A removable end cover is needed for the free end of a linear slide, 2,000 a year; it carries no belt load, but supports the last stretch of the dust band and gives the frame its M4 earth connection. With distances out from the body's end face, heights from the mounting face and widths from the middle, it encloses a frame 46.5 mm to each side and 5 to 42 mm high, whose screw heads reach 32.3 mm out. The body is 127 mm wide up to 36 mm and 100 mm wide up to 45 mm, with M4 threads at 54.5 mm, 8.5 and 28.5 mm high, and 3 mm dowels 5 mm proud at 56.5 mm, 18.5 mm high. The 82 mm band lies 45 mm high, is narrowed to 74 mm from 25 mm out and folds down 26.7 mm out, and the table's cap passes above it as far as 25 mm out.

A hollow cap with a stepped outline, 2,000 times a year, pays for a die, so this is an A380 die casting.

It is 37 mm long. The 4 mm end wall leaves 0.7 mm in front of the frame's screw heads. A lip 10 mm long rises to about 51 mm and covers the screw heads in front of the band's fold; it starts 27 mm out, 2 mm beyond the table's cap.

The side ledges are cored into two cells each, with side walls from 2.1 mm, so that no thick lump cools slowly. The rib between the cells takes the dowel. Outer faces lean 0.75 degrees to each side of the parting line, 31 mm out, and cores 1.5 degrees for release. Beyond that line a plain block would leave the top and sides of the raised middle straight for 3 mm before their edges' rounding, and they would drag in the die; so these too lean 0.75 degrees toward the end face.

The band's seat is milled to 45 mm. One dowel gets a reamed hole and the other a slot 4 mm long, which takes up the error in their distance. Four screws in counterbores hold the cover from outside, and the earth thread is 8 mm deep in the end face. The cover is painted, but the joint face and a 10 mm circle round the earth thread are masked, since under paint the earth would have no sure contact. This earth comes away with the cover: the slide's supply must be unplugged before the cover is taken off, and a label on the end face says so.

The model, in CadQuery:

```python
"""Idler housing. A cap over the frame on the body's end, which holds the belt's idler pulley: with it off, the tension screws and the band's hook lie open."""

import math
import cadquery as cq

BODY_X = 37
HALF_W, LEDGE_Z = 63.5, 36
TOP_HALF_W, BAND_Z = 50, 45
EDGE_R = 3
MOUTH = 38
END_SCREW_Y, END_SCREW_Z = 54.5, (8.5, 28.5)
DOWEL_D = 3
DOWEL_DEPTH = 7
DOWEL_Y = 56.5
DOWEL_Z = 18.5
DOWEL_SLOT_L = 4  # one dowel locates in a reamed hole; the other only clocks, in a slot that points at it
SLIP = 0.02
IDLER_HOUSING_L = BODY_X
HOUSING_Z, LIP_L, CORNER_R, BOTTOM_R, END_BORE_D, END_BORE_DEPTH = (1, 50.5), 10, 5, 2, 8, 4
PARTING = 6
DRAFT = 0.75
CORE_DRAFT = 1.5
WALL, END_WALL, CELL_FLOOR, CORE_R, CAST_FILLET, BOSS_D, CAST_STOCK = 2.1, 4, 7, 1.2, 0.6, 6, 0.3
EARTH_THREAD = 8
PITCH = {2.5: 0.45, 3: 0.5, 4: 0.7, 6: 1}
CLEARANCE = {2.5: 2.9, 3: 3.4, 4: 4.5}
DRILL_POINT = 140
SIDES = (-1, 1)
OUT = (1, 0, 0)
BACK = (-1, 0, 0)
FAR = (0, 1, 0)


def slope(degrees):
    return math.tan(math.radians(degrees))


END_SCREWS = [(s * END_SCREW_Y, z) for s in SIDES for z in END_SCREW_Z]


def block(x, y, z):
    return cq.Workplane(origin=(x[0], y[0], z[0])).box(x[1] - x[0], y[1] - y[0], z[1] - z[0], centered=False)


def turned(profile, mouth, along):
    """A solid of revolution from (radius, depth) corners, sunk from its mouth."""
    shape = cq.Workplane("XZ").polyline(profile).close().revolve(360, (0, 0, 0), (0, 1, 0))
    return cq.Workplane(obj=shape.val().moved(cq.Plane(mouth, FAR, along).location))


def drafted(x, y, z, length, taper, radii=None):
    """A block along x that narrows from its section at x. radii: of the lower and the upper corners there."""

    def section(inset):
        outline = cq.Sketch().rect(abs(y[1] - y[0]) - 2 * inset, z[1] - z[0] - 2 * inset)
        if radii:
            outline = outline.vertices("<Y").fillet(radii[0] - inset).reset()
            outline = outline.vertices(">Y").fillet(radii[1] - inset).reset()
        return outline

    end = section(abs(length) * slope(taper)).moved(cq.Location((0, 0, length)))
    return (
        cq.Workplane("YZ", origin=(x, (y[0] + y[1]) / 2, (z[0] + z[1]) / 2))
        .placeSketch(section(0), end)
        .loft(ruled=True)
    )


def growth(length):
    """How much larger a housing is at its parting line than at its joint face."""
    return (length - PARTING) * slope(DRAFT)


def housing_cores(length):
    """The rooms that open on the joint face: the bay, the mouth under the band and two cells in each ledge."""
    inner, low, cell = TOP_HALF_W - WALL, HOUSING_Z[0] + WALL, (TOP_HALF_W + CAST_STOCK, HALF_W - WALL)
    cores = (
        drafted(0, (-inner, inner), (low, BAND_Z - WALL + CAST_STOCK), length - END_WALL, CORE_DRAFT, (2, CORE_R + 0.3))
        .faces(">X").edges().fillet(CAST_FILLET)
    )
    cores = cores.union(drafted(0, (-MOUTH, MOUTH), (LEDGE_Z, HOUSING_Z[1] + 3), length - LIP_L, CORE_DRAFT))
    rib = (BOSS_D - 1) / 2  # the rib that takes the dowel
    for s in SIDES:
        for z in ((low, DOWEL_Z - rib), (DOWEL_Z + rib, LEDGE_Z - WALL)):
            cores = cores.union(
                drafted(0, (s * cell[0], s * cell[1]), z, length - CELL_FLOOR, CORE_DRAFT, (2, 2))
                .faces(">X").edges().fillet(CAST_FILLET)
            )
    return cores


def housing_ledges(length):
    """Ledges from the joint face to their rounded end."""
    g, parting = growth(length), length - PARTING
    y, z = (-HALF_W - g, HALF_W + g), (HOUSING_Z[0] - g, LEDGE_Z + g)
    radii = (BOTTOM_R, EDGE_R)
    return (
        block((parting, length), y, z)
        .edges("|Z and >X").fillet(CORNER_R)
        .faces(">Z").edges("not <X").fillet(EDGE_R)
        .faces("<Z").edges("not <X").fillet(BOTTOM_R)
        .intersect(drafted(parting, y, z, PARTING + 1, DRAFT, radii))
        .union(drafted(parting, y, z, -parting, DRAFT, radii))
    )


def tower_section(length, bottom):
    g = growth(length)
    return (-TOP_HALF_W - g, TOP_HALF_W + g), (bottom, HOUSING_Z[1] + g)


def housing_tower(length):
    """Walls and lip from the joint face to the parting line."""
    parting, lip = length - PARTING, length - LIP_L
    seat, top = BAND_Z + CAST_STOCK, HOUSING_Z[1] + growth(length) + 0.01
    over_band = (
        cq.Workplane("XZ")
        .moveTo(-1, seat)
        .lineTo(lip, seat + lip * slope(DRAFT))
        .lineTo(lip, top - EDGE_R)
        .tangentArcPoint((lip + EDGE_R, top), relative=False)
        .lineTo(parting, top)
        .lineTo(parting, 60)
        .lineTo(-1, 60)
        .close()
        .extrude(HALF_W, both=True)
    )
    return (
        drafted(parting, *tower_section(length, LEDGE_Z - 2 * EDGE_R), -parting, DRAFT, (BOTTOM_R, EDGE_R))
        .cut(over_band)
        .edges()
        .filter(lambda e: abs(e.Center().z - seat) < 0.5 and abs(e.Center().y) > MOUTH and e.Length() > LIP_L)
        .fillet(EDGE_R)
    )


def idler_core():
    length = IDLER_HOUSING_L
    # thins the lip from below
    relief = drafted(length - LIP_L, (2 - MOUTH, MOUTH - 2), (LEDGE_Z, BAND_Z - 0.2), LIP_L - END_WALL, CORE_DRAFT, (1, 1))
    return housing_cores(length).union(relief)


def idler_casting():
    length = IDLER_HOUSING_L
    parting = length - PARTING
    end = (
        block((parting, length), *tower_section(length, LEDGE_Z - 2 * EDGE_R))
        .edges()
        .filter(lambda e: e.Center().x > parting + 1 and e.Center().z > LEDGE_Z)
        .fillet(EDGE_R)
        # the top and sides lean toward the end face
        .intersect(drafted(parting, *tower_section(length, HOUSING_Z[0]), PARTING + 1, DRAFT, (BOTTOM_R, EDGE_R)))
    )
    casting = housing_ledges(length).union(housing_tower(length)).union(end).cut(idler_core())

    # The screws' counterbores, cored from the outer end.
    r, hole = END_BORE_D / 2, CLEARANCE[4] / 2
    bore = [(0, 0), (r + 0.2, 0), (r, END_BORE_DEPTH), (hole + 0.1, END_BORE_DEPTH), (hole, CELL_FLOOR), (0, CELL_FLOOR)]
    for y, z in END_SCREWS:
        casting = casting.cut(turned(bore, (length, y, z), BACK))
    return casting


length = IDLER_HOUSING_L

# The machining of the band's seat
housing = idler_casting().cut(block((0, length - LIP_L), (-TOP_HALF_W, TOP_HALF_W), (BAND_Z, BAND_Z + 1)))

# A reamed hole, and on the other side a slot that takes up the error in the dowels' distance.
r = DOWEL_D / 2
reamed = [(0, 0), (r, 0), (r, DOWEL_DEPTH), (0, DOWEL_DEPTH + r / slope(DRILL_POINT / 2))]
housing = housing.cut(turned(reamed, (0, -DOWEL_Y, DOWEL_Z), OUT))
housing = housing.cut(
    cq.Workplane("YZ", origin=(0, DOWEL_Y, DOWEL_Z)).slot2D(DOWEL_SLOT_L, DOWEL_D + SLIP).extrude(DOWEL_DEPTH)
)

# earth terminal; no paint round it or on the joint face
# Blind thread, drilled three pitches deeper.
d = 4
r, depth = (d - PITCH[d]) / 2, EARTH_THREAD + 3 * PITCH[d]
tapped = [(0, 0), (d / 2, 0), (d / 2, EARTH_THREAD), (r, EARTH_THREAD), (r, depth), (0, depth + r / slope(DRILL_POINT / 2))]
housing = housing.cut(turned(tapped, (length, -DOWEL_Y, DOWEL_Z), BACK))

result = housing
```
